Up to 150 W from the power stage of a bench generator must pass through this part into air of up to 40 °C, which a fan draws along it at about 60 m³/h; a thermal switch on it stops the unit at 85 °C. From its centre, with y towards the fan, the top carries three modules, 94 x 34 mm, at y = -40, 5 and 50, each on two M6 screws 80 mm apart across and needing a seat flat within 0.05 mm in 100; a rectifier on one M5 at y = -78; the switch on two M3 24 mm apart across at y = 83; and a circuit board's M4 standoffs on 80 x 190 mm. The flat chassis below has M4 threads on 112 x 170 mm in a space 134 mm wide, a hood at y = 100.5 takes the air through a mouth 95 mm wide and 50 mm high, and 500 are needed a year.

The allowed rise sets the task: (85 - 40) / 150 = 0.3 K/W. I estimate that this section just reaches it in the forced air; that must be tested.

The section is constant, so it is extruded in 6063. It is a bridge, 100 mm wide and 60 high, open below. The chassis closes it into a tunnel 94 x 50 mm that matches the hood's mouth, so the air is led along the fins. Being open, it needs no hollow die.

Eight fins, 2 mm thick and 44 deep, give 8 x 2 x 44 x 200 = 140,800 mm² of surface. At 10 mm pitch, with a gap on the centre line, they miss every screw hole, so all holes in the top are tapped right through. The 10 mm base has room for 1.7 diameters of M6 thread and spreads the modules' heat.

The length of 200 mm leaves 5 mm beyond the standoffs' centres. Feet 11 mm wide and 4 thick take the chassis screws outside the walls. The modules' seat is milled, as an extruded face isn't flat enough.

The model, in build123d:

```python
"""Heatsink."""

from build123d import *

SINK_W, SINK_L, SINK_H, SINK_BASE, SINK_WALL = 100, 200, 60, 10, 3
SINK_FINS, FIN_PITCH, FIN_T, FIN_H, SINK_FOOT, SINK_HOLES = 8, 10, 2, 44, (11, 4), (112, 170)
MODULES_Y = (-40, 5, 50)
MODULE_PITCH = 80
RECTIFIER_Y = -78
CUTOUT_Y = 83
CUTOUT_PITCH = 24
POWER_HOLES = (80, 190)
CLEAR = {3: 3.4, 4: 4.5, 5: 5.5}
CUT, SIDES = Mode.SUBTRACT, (-1, 1)


def pair(pitch, at=(0, 0)):
    return [(at[0] + s * pitch / 2, at[1]) for s in SIDES]


def four(pitches, at=(0, 0)):
    return [(at[0] + s * pitches[0] / 2, at[1] + t * pitches[1] / 2) for s in SIDES for t in SIDES]


def drill(points, d, start, end):
    """Holes along z in the piece that is being built."""
    with Locations(*[(x, y, (start + end) / 2) for x, y in points]):
        Cylinder(d / 2, abs(end - start), mode=CUT)


MODULE_SCREWS = [p for y in MODULES_Y for p in pair(MODULE_PITCH, (0, y))]
SINK_THREADS = {"power modules": (MODULE_SCREWS, 6), "rectifier": ([(0, RECTIFIER_Y)], 5), "standoffs": (four(POWER_HOLES), 4),
                "thermal switch": (pair(CUTOUT_PITCH, (0, CUTOUT_Y)), 3)}


def sink_section(stock=0):
    low, under = (Align.CENTER, Align.MIN), SINK_H - SINK_BASE
    with BuildSketch(Plane.XZ) as section:
        Rectangle(SINK_W, SINK_H + stock, align=low)
        Rectangle(SINK_W + 2 * SINK_FOOT[0], SINK_FOOT[1], align=low)
        Rectangle(SINK_W - 2 * SINK_WALL, under, align=low, mode=CUT)
        with Locations((0, under - (FIN_H - FIN_T) / 2)), GridLocations(FIN_PITCH, 0, SINK_FINS, 1):
            SlotOverall(FIN_H + FIN_T, FIN_T, rotation=90)
    return section.sketch


with BuildPart() as sink:
    extrude(sink_section(), SINK_L / 2, both=True)
    drill(four(SINK_HOLES), CLEAR[4], 0, SINK_FOOT[1])
    for places, d in SINK_THREADS.values():
        drill(places, d, SINK_H - SINK_BASE, SINK_H)  # tapped through, between the fins

result = sink.part
```
